- Upper of two carriers that hold a trim router on its lift. Datum: the cutter's axis and this part's top face; depths run down.
- The router's 74 mm head stands on the top face; its 69 mm barrel passes through. A loose wedge, 24 mm wide with a 20 degree back, tightens on the barrel by an M4 bolt at radius 43.
- Two bushings, 15 x 24 mm, 104 mm to each side.
- Square to them, 98 mm out, 8 mm lead screws come up. Their nuts hang under ears of the lower carrier, whose tops are 65.2 mm down. The nuts' 10.2 mm bodies stand 5 mm above the ears, with two 2.9 mm tapping screws each, 8 mm from the axis.
- Both carriers must keep their distance and share 120 N of thrust per screw.
- Swivelling arms fill the depth from 12.2 mm and need a stop beside each lead screw.
- One per machine, 2,000 a year.

Spacing the carriers, sharing the thrust and stopping the arms all happen round the lead screws, so one feature does all three: a tower that reaches down from each ear to the lower carrier.

At its foot the tower is 14.2 mm across with a 10.35 mm bore, and the nut's body centres it there. Even the full 120 N gives only 120 / 74 = 1.6 MPa. The bore narrows upward by its draft to 9 mm, still clear of the screw. Two side bosses take the nut's own screws, which enter by 10.5 mm, so no further fasteners are needed.

The plate is 12 mm deep, glass-filled nylon, moulded with its honeycomb open at the top. The closed face below is smooth for the uppermost arm. The wedge presses the barrel onto two 5 mm lands, and the bushing seats are reamed. The ears' outer plates are only 4.5 mm thick, with pockets that keep the walls even.

The model, in CadQuery:

```python
"""Upper clamp, drawn upside down: z is the depth below its top face. Its towers reach down round the lead screws to the lower clamp's ears. They space the clamps, share the Z load and stop the upper three arms."""

import math
import cadquery as cq

DRAFT = 1
FINE_DRAFT = 0.6
WALL = 2.4
ROOT_R = 1.2
FINE_ROOT_R = 0.8
HEX_POCKET = 5.8
M3_FLATS, M4_FLATS, M4_CLEAR, CRUSH, CRUSH_RIB_R = 5.5, 7, 4.5, 0.045, 0.6  # ribs that hold a nut in its pocket
TAPPING_PILOT = 2.3
ROD_X = 104
BUSH_L = 24
BUSH_Z = 2.5
BUSH_SEAT = 14.97
BUSH_DRILL = 14.5
SCREW_Y = 98
NUT_FLANGE_H = 3.5
NUT_CIRCLE = 16
BARREL_D = 69  # DeWalt DWP611
ARM_PITCH = 22
ARM_H = 21.8
CLAMP_Z, CLAMP_H, CLAMP_R, CLAMP_BORE, CLAMP_PITCH = 13, 12, 48, 69.6, 12.7
CELL_R, CELL_ROOT_R = 0.85, 0.6  # of the honeycomb; larger radii would leave lumps under the ribs
WING_W, WING_END_R, HOUSING_R, HOUSING_H, KEEPER_X, KEEPER_L = 22, 14, 11, 28.5, 93.4, 6.5
TONGUE_W, EAR_R, EAR_PLATE, EAR_SIDE = 23, 15, 4.5, [(11.5, 87), (14.4, 96), (15, 106)]  # the upper clamp's ears
EAR_RING, EAR_RING_D, EAR_RING_BORE, EAR_RING_H, EAR_HOLE_D = (12.3, 107.2), 7.6, 5.4, 7, 2.6
EAR_ARC_R, EAR_ARC_W, EAR_ARC_ANGLE, EAR_WELL_Y, EAR_POCKET = 12.4, 2.2, 32, 85, [(4.8, 80), (9.1, 80), (9.1, 93.5), (4.8, 89.5)]
TOWER_D, TOWER_BOSS_D, NUT_SEAT, NUT_SCREW_L = 14.2, 5.8, 10.35, 19  # at the tower's foot
EAR_Z = 42
EAR_T = 5
WEDGE_ANGLE, WEDGE_W, WEDGE_BOLT_R, WEDGE_SLOPE, WEDGE_BACK, WEDGE_BOSS_R = 50, 24, 43, 20, 49.5, 53
WEDGE_Z = -1.3
WEDGE_H = 5.3
WEDGE_DRAW = 2
WEDGE_NUT_Z = 8
LAND_W = 5
STACK_Z = CLAMP_Z + CLAMP_H + ARM_PITCH - ARM_H
CLAMP_TOP = STACK_Z + 4 * ARM_PITCH + CLAMP_H


def polar(radius, angle):
    return radius * math.cos(math.radians(angle)), radius * math.sin(math.radians(angle))


def slope(angle):
    return math.tan(math.radians(angle))


def both_sides(points):
    """The points and their mirror images across the x axis, in one round."""
    return [(x, -y) for x, y in points] + points[::-1]


def on_circle(centre, radius, target):
    """The point of a circle that lies toward the target."""
    share = radius / math.dist(centre, target)
    return tuple(c + share * (t - c) for c, t in zip(centre, target))


WEDGE_CORES = both_sides([(38.8, 9.3), (47.5, 9.3)])  # with the wedge along +x
TOWER_H = CLAMP_TOP - CLAMP_Z - EAR_Z - EAR_T
NUT_HOLES = [polar(NUT_CIRCLE / 2, 90 * k) for k in range(4)]
NUT_SCREWS = NUT_HOLES[::2]
ROD_SEATS = [(-ROD_X, 0), (ROD_X, 0)]


def copies(body, points):
    """The body at each of the points."""
    return cq.Workplane().newObject([body.val().moved(cq.Location((x, y, 0))) for x, y in points])


def swung(body, angle):
    """The body, turned about z."""
    return body.rotate((0, 0, 0), (0, 0, 1), angle)


def drafted(sketch, height):
    """The sketch, drawn up from z = 0 and narrowing by the draft."""
    return cq.Workplane().placeSketch(sketch).extrude(height, taper=DRAFT)


def turned(profile):
    """A body of revolution about z, from its (radius, z) corners."""
    return cq.Workplane("XZ").polyline(profile).close().revolve(360, (0, 0, 0), (0, 1, 0))


def peg(d, z0, z1, angle=DRAFT):
    """A round boss or hole, d across at z0, narrowing toward z1."""
    tip = d / 2 - abs(z1 - z0) * slope(angle)
    return turned([(0, z0), (d / 2, z0), (tip, z1), (0, z1)])


def hexagon(flats):
    """The corners of a hexagon with flats toward +x and -x."""
    return [polar(flats / 2 / math.cos(math.radians(30)), 30 + 60 * k) for k in range(6)]


def flat_sided(*sections):
    """A body between two polygons, each given by its z and its corners."""
    wires = [cq.Wire.makePolygon([cq.Vector(x, y, z) for x, y in corners], close=True) for z, corners in sections]
    return cq.Workplane(obj=cq.Solid.makeLoft(wires, True))


def nut_trap(mouth, floor, through, flats, hole):
    """A nut's pocket with three crush ribs, so that the nut stays in it without its bolt."""
    r, room = CRUSH_RIB_R, flats + HEX_POCKET - M3_FLATS
    rib = turned([(0, floor), (r, floor), (r - 0.02, floor + 2), (r / 2, floor + 3.2), (0, floor + 3.2)])
    return (
        flat_sided((floor, hexagon(room)), (mouth, hexagon(room + 2 * (mouth - floor) * slope(FINE_DRAFT))))
        .cut(copies(rib, [polar(flats / 2 - CRUSH + r, 60 + 120 * k) for k in range(3)]))
        .union(peg(hole, floor, through, 0))
    )


def arc_slot(radius, start, end, width):
    inner, outer = radius - width / 2, radius + width / 2
    return (
        cq.Workplane()
        .moveTo(*polar(outer, start))
        .threePointArc(polar(outer, (start + end) / 2), polar(outer, end))
        .threePointArc(
            tuple(a + b for a, b in zip(polar(radius, end), polar(width / 2, end + 90))), polar(inner, end)
        )
        .threePointArc(polar(inner, (start + end) / 2), polar(inner, start))
        .threePointArc(
            tuple(a + b for a, b in zip(polar(radius, start), polar(width / 2, start - 90))), polar(outer, start)
        )
        .close()
    )


def rounded_honeycomb(centres, pitch, rib, corner, least=0.04):
    """The hexagonal cells that fill a field, with that radius in their corners. The centres of the radii fill the given sketch; splinters narrower than least are left solid."""
    field, row = cq.Compound.makeCompound(list(centres)), pitch * math.sqrt(3) / 2
    box = field.BoundingBox()
    corners = [cq.Vector(x, y, 0) for x, y in hexagon(pitch - rib - 2 * corner)]
    cell = cq.Face.makeFromWires(cq.Wire.makePolygon(corners, close=True))
    grid = [cell.moved(cq.Location(((i + j % 2 / 2) * pitch, j * row, 0)))
            for j in range(math.floor(box.ymin / row), math.ceil(box.ymax / row) + 1)
            for i in range(math.floor(box.xmin / pitch) - 1, math.ceil(box.xmax / pitch) + 1)]
    cells = [c for c in field.intersect(*grid).Faces() if 2 * c.Area() / c.outerWire().Length() > least]
    return [cq.Face.makeFromWires(c.outerWire().offset2D(corner)[0]) for c in cells]


def pockets(cells, top, floor, root):
    """The cells as drafted pockets, open downward at top, with that radius round their floors."""
    prisms = [cq.Solid.extrudeLinear(cell, cq.Vector(0, 0, floor - top), DRAFT) for cell in cells]
    rounded = [cq.Workplane(obj=prism).faces(">Z").edges().fillet(root).val() for prism in prisms]
    return cq.Workplane().newObject(rounded).translate((0, 0, top))


def clamp_outline(tongue, inset=0):
    wing, side, top = WING_W / 2 - inset, TONGUE_W / 2 - inset, tongue - inset

    # centres of the fillets: 16 along the wings, 8 beside the tongues
    wing_y, tongue_x = WING_W / 2 + 16, TONGUE_W / 2 + 8
    end_x = ROD_X - math.sqrt((WING_END_R + 16) ** 2 - wing_y**2)
    ring_x = math.sqrt((CLAMP_R + 16) ** 2 - wing_y**2)
    tongue_y = math.sqrt((CLAMP_R + 8) ** 2 - tongue_x**2)

    # where they meet the round ends and the ring
    ex, ey = on_circle((ROD_X, 0), WING_END_R - inset, (end_x, wing_y))
    rx, ry = on_circle((0, 0), CLAMP_R - inset, (ring_x, wing_y))
    tx, ty = on_circle((0, 0), CLAMP_R - inset, (tongue_x, tongue_y))

    path = cq.Workplane().moveTo(side, -top)
    for s in (1, -1):
        path = (
            path.lineTo(s * side, -s * tongue_y)
            .tangentArcPoint((s * tx, -s * ty), relative=False)
            .tangentArcPoint((s * rx, -s * ry), relative=False)
            .tangentArcPoint((s * ring_x, -s * wing), relative=False)
            .lineTo(s * end_x, -s * wing)
            .tangentArcPoint((s * ex, -s * ey), relative=False)
            .tangentArcPoint((s * ex, s * ey), relative=False)
            .tangentArcPoint((s * end_x, s * wing), relative=False)
            .lineTo(s * ring_x, s * wing)
            .tangentArcPoint((s * rx, s * ry), relative=False)
            .tangentArcPoint((s * tx, s * ty), relative=False)
            .tangentArcPoint((s * side, s * tongue_y), relative=False)
            .lineTo(s * side, s * top)
            .lineTo(-s * side, s * top)
        )
    return cq.Sketch().face(path.close().val())


def wedge_room(z0, z1, play=0):
    """The wedge (along +x from the barrel), or with play the slot that it is drawn into."""
    sections = []
    for z in (z0, z1):
        half = WEDGE_W / 2 + play - z * slope(DRAFT)
        front, back = BARREL_D / 2 - 4, WEDGE_BACK - z * slope(WEDGE_SLOPE)
        sections.append((z, [(front, -half), (back, -half), (back, half), (front, half)]))
    return flat_sided(*sections)


# ring, wings with bushing seats, wedge slot, and tongues
depth = CLAMP_H - WALL
wedge_boss = (
    cq.Sketch()
    .push([(WEDGE_BOSS_R / 2, 0)])
    .rect(WEDGE_BOSS_R, WEDGE_W + 7)
    .reset()
    .vertices()
    .fillet(3)
    .reset()
)
plate = (
    drafted(clamp_outline(SCREW_Y), CLAMP_H)
    .union(swung(drafted(wedge_boss, CLAMP_H), WEDGE_ANGLE))
    .cut(peg(CLAMP_BORE + 0.25, 0, CLAMP_H, FINE_DRAFT))
)

# the wedge presses the barrel onto two straight lands
land = (
    cq.Workplane()
    .box(CLAMP_BORE / 2 + 1 - BARREL_D / 2, LAND_W, CLAMP_H, centered=(False, True, False))
    .translate((BARREL_D / 2, 0, 0))
)
plate = plate.union(swung(land, WEDGE_ANGLE + 120)).union(swung(land, WEDGE_ANGLE - 120))

# LM8UU seats, reamed; the bushings are pressed in from the outer face against a lip
seat, floor = BUSH_SEAT / 2, BUSH_Z + BUSH_L
bush = turned([(0, 0), (seat + 0.5, 0), (seat, BUSH_Z), (seat, floor), (BUSH_DRILL / 2, floor), (6, floor + 0.75), (6, HOUSING_H), (0, HOUSING_H)])
plate = (
    plate.union(copies(peg(2 * HOUSING_R, CLAMP_H, HOUSING_H), ROD_SEATS))
    .cut(copies(bush, ROD_SEATS))
    .cut(copies(peg(2 * HOUSING_R - 1, 0, 1, 30), ROD_SEATS))
)

keepers = [(-KEEPER_X, 0), (KEEPER_X, 0)]
housing_cores = [(side * (ROD_X + x), side * y) for side in (1, -1) for x, y in [polar(HOUSING_R, 35 * k) for k in range(-3, 4)]]
plate = (
    plate.cut(copies(peg(8.6, 0, BUSH_Z), keepers))
    .cut(copies(peg(TAPPING_PILOT, BUSH_Z, BUSH_Z + KEEPER_L + 1, 0), keepers))
    .cut(copies(peg(4.4, 0, depth), both_sides([(-KEEPER_X - 0.4, 6), (KEEPER_X + 0.4, 6)])))  # cored out
    .cut(copies(peg(2.8, 0, CLAMP_H - 4), housing_cores))
)

wedge_nut = nut_trap(CLAMP_H, WEDGE_NUT_Z, 0, M4_FLATS, M4_CLEAR).translate((WEDGE_BOLT_R, 0, 0))
plate = (
    plate.cut(swung(wedge_room(0, WEDGE_Z + WEDGE_H + WEDGE_DRAW, 0.3), WEDGE_ANGLE))
    .cut(swung(wedge_nut, WEDGE_ANGLE))
    .cut(swung(copies(peg(5.5, CLAMP_H, WEDGE_NUT_Z), WEDGE_CORES), WEDGE_ANGLE))
)

centres = (  # of the radii in the honeycomb's corners
    clamp_outline(EAR_POCKET[0][1], WALL + CELL_R)
    .circle(BARREL_D / 2 + WALL + CELL_R, mode="s")
    .push(ROD_SEATS)
    .circle(WING_END_R + 2 + CELL_R, mode="s")
    .reset()
    .push([polar(WEDGE_BOSS_R / 2, WEDGE_ANGLE)])
    .rect(WEDGE_BOSS_R, WEDGE_W + 6 + 2 * CELL_R, angle=WEDGE_ANGLE, mode="s")
    .reset()
)
plate = plate.cut(pockets(rounded_honeycomb(centres, CLAMP_PITCH, 2, CELL_R), -0.5, depth, CELL_ROOT_R))

ring_x, ring_y = EAR_RING
rings = [(-ring_x, ring_y), (ring_x, ring_y)]
shoulder_y = EAR_SIDE[-1][1]
shoulder_x = math.sqrt(EAR_R**2 - (shoulder_y - SCREW_Y) ** 2)
ear = (
    cq.Workplane()
    .polyline([*EAR_SIDE, (shoulder_x, shoulder_y)])
    .threePointArc((0, SCREW_Y + EAR_R), (-shoulder_x, shoulder_y))
    .lineTo(-EAR_SIDE[2][0], EAR_SIDE[2][1])
    .lineTo(-EAR_SIDE[1][0], EAR_SIDE[1][1])
    .lineTo(-EAR_SIDE[0][0], EAR_SIDE[0][1])
    .close()
    .extrude(EAR_PLATE, taper=DRAFT)
    .union(copies(peg(EAR_RING_D, 0, EAR_RING_H), rings))
)

# a tube with a screw boss at each side, as it stands on the ear
spread = (TOWER_H - 1) * slope(FINE_DRAFT)
tube_r, boss_r, boss_x = TOWER_D / 2 + spread, TOWER_BOSS_D / 2 + spread, NUT_CIRCLE / 2
root_x = ((tube_r + FINE_ROOT_R) ** 2 - (boss_r + FINE_ROOT_R) ** 2 + boss_x**2) / (2 * boss_x)
root_y = math.sqrt((tube_r + FINE_ROOT_R) ** 2 - root_x**2)
tube_end_x, tube_end_y = on_circle((0, 0), tube_r, (root_x, root_y))
boss_end_x, boss_end_y = on_circle((boss_x, 0), boss_r, (root_x, root_y))
tower = cq.Workplane("XY", origin=(0, SCREW_Y, 1)).moveTo(boss_end_x, -boss_end_y)
for s in (1, -1):
    tower = (
        tower.threePointArc((s * (boss_x + boss_r), 0), (s * boss_end_x, s * boss_end_y))
        .tangentArcPoint((s * tube_end_x, s * tube_end_y), relative=False)
        .tangentArcPoint((-s * tube_end_x, s * tube_end_y), relative=False)
        .tangentArcPoint((-s * boss_end_x, s * boss_end_y), relative=False)
    )
ear = ear.union(tower.close().extrude(TOWER_H - 1, taper=FINE_DRAFT))

bay_outline = cq.Sketch().polygon([*EAR_POCKET, EAR_POCKET[0]]).vertices().fillet(ROOT_R).reset()
bay = drafted(bay_outline, depth).faces(">Z").edges().fillet(FINE_ROOT_R)
nut_room = (
    peg(NUT_SEAT, TOWER_H, 0, FINE_DRAFT)  # the lead nut's body pilots the tower on the ear
    .union(peg(NUT_SEAT + 0.8, TOWER_H, TOWER_H - 0.5, 45))
    .union(arc_slot(EAR_ARC_R, 90 - EAR_ARC_ANGLE, 90 + EAR_ARC_ANGLE, EAR_ARC_W).extrude(EAR_PLATE - 1.5, taper=DRAFT))
)
for at, deep in zip(NUT_HOLES, (EAR_RING_H, EAR_PLATE - 1.5, EAR_RING_H, EAR_RING_H)):
    nut_room = nut_room.union(copies(peg(EAR_HOLE_D, 0, deep, FINE_DRAFT), [at]))
nut_room = nut_room.union(copies(peg(TAPPING_PILOT, TOWER_H, TOWER_H - NUT_SCREW_L + NUT_FLANGE_H + EAR_T - 1.5, 0), NUT_SCREWS))
hollows = (
    peg(EAR_RING_BORE, 0, depth)
    .translate((0, EAR_WELL_Y, 0))
    .union(copies(peg(EAR_RING_BORE, 0, EAR_RING_H), rings))
    .union(bay)
    .union(bay.mirror("YZ"))
    .union(nut_room.translate((0, SCREW_Y, 0)))
)

clamp = plate
for turn in (0, 180):
    clamp = clamp.union(swung(ear, turn)).cut(swung(hollows, turn))

result = clamp
```
